An oven's drop-down glass door needs a lower edge that joins the glass to two hinge arms. Datum: x from the middle between the hinges, y back from the oven's front face, z up from the worktop.
- Glass 4 mm thick, y = 1 to 5, x = -187 to 189, lower edge at z = 35. Its left corners have a 12 mm radius, to pass the bezel.
- The glass sits in a rubber lining, 6 mm thick over all, 28 high and 350 long, that starts at z = 34.
- The arms' flat feet lie at y = 7, from 135.9 to 177.9 mm each side of the middle and from z = 35 to 63. Their bends start right outside.
- The fixed bezel ends at z = 29, and the cavity's sill stands at y = 10.3.
- 35 N on the open door's handle, 203 mm from the hinge axis.
- Visible, hot and greasy; 200,000 a year.

The rail is a channel of 1 mm DC01, open at the top, 30 mm high and 8 mm deep outside. The inside is 6 mm wide to fit the lining. A progressive die bends it with the channel's floor lying flat. The arms are welded on next, and all is powder coated together, so the welds are covered too.

The front wall is as wide as the glass, 376 mm, and follows its 12 mm left corner. Floor and back wall are only 355.8 mm long, ending where the arms' bends begin.

The load brings 35 × 203 = 7,100 N·mm into the rail. It leaves through the arms' feet, which hold only 2 × 42 = 84 mm of the rail. Spread over that length alone, it is 85 N·mm per mm, or about 510 MPa at the foot of a 1 mm wall if one wall took it all. DC01 can yield from 140 MPa, so the walls can't be counted on to hold the glass by themselves. The bonded lining must pass most of the load straight to the back wall, where the feet stiffen it, and the rail needs a load test with the glass bonded in before the die is made.

The part in CadQuery (millimetres):

```python
"""Door rail. The middle between the hinges lies at x = -29 here; y and z are the brief's."""

import cadquery as cq

SKIN = 0.6
HEAVY = 1.0
MID, CAVITY_W = -29, 354
DOOR_W, DOOR_X, DOOR_Z, DOOR_R = 376, MID + 1, 33, 12  # the wider gap on the left lets the open door pass the bezel's round corner
PANE_Y, PANE_T, RAIL_TOP, SEAL = 1, 4, 63, 1
RAIL_FRONT, RAIL_BACK = PANE_Y - SEAL - HEAVY, PANE_Y + PANE_T + SEAL + HEAVY
ARM_R = 3
PLATE_T = 2.5
SIDE_PLAY = 0.8
EAR = CAVITY_W / 2 + SKIN + PLATE_T + SIDE_PLAY  # from the middle between the hinges to an arm

web, length = DOOR_Z + HEAVY, 2 * (EAR - ARM_R)
bend = web + HEAVY  # the height where the bends end

# The front sheet, with the door's round corner, ends where the bend begins
front = (
    cq.Workplane("XY")
    .box(DOOR_W, HEAVY, RAIL_TOP - DOOR_Z, centered=(True, False, False))
    .translate((DOOR_X, RAIL_FRONT, DOOR_Z))
    .edges("|Y and <X and <Z")
    .fillet(DOOR_R)
)
below = (
    cq.Workplane("XY")
    .box(2 * DOOR_W, 4 * HEAVY, bend - DOOR_Z, centered=(True, True, False))
    .translate((DOOR_X, RAIL_FRONT, DOOR_Z))
)
front = front.cut(below)

# The channel between the arms: web, back flange and both bends
channel = (
    cq.Workplane("YZ", origin=(MID, 0, 0))
    .moveTo(RAIL_FRONT, RAIL_TOP)
    .lineTo(RAIL_FRONT, bend)
    .tangentArcPoint((RAIL_FRONT + 2 * HEAVY, DOOR_Z), relative=False)
    .lineTo(RAIL_BACK - 2 * HEAVY, DOOR_Z)
    .tangentArcPoint((RAIL_BACK, bend), relative=False)
    .lineTo(RAIL_BACK, RAIL_TOP)
    .lineTo(RAIL_BACK - HEAVY, RAIL_TOP)
    .lineTo(RAIL_BACK - HEAVY, bend)
    .tangentArcPoint((RAIL_BACK - 2 * HEAVY, web), relative=False)
    .lineTo(RAIL_FRONT + 2 * HEAVY, web)
    .tangentArcPoint((RAIL_FRONT + HEAVY, bend), relative=False)
    .lineTo(RAIL_FRONT + HEAVY, RAIL_TOP)
    .close()
    .extrude(length / 2, both=True)
)

# The back flange's upper corners
channel = (
    channel.edges("|Y and >Z")
    .filter(lambda e: e.Center().y > PANE_Y + PANE_T)
    .fillet(2)
)

result = front.union(channel)
```
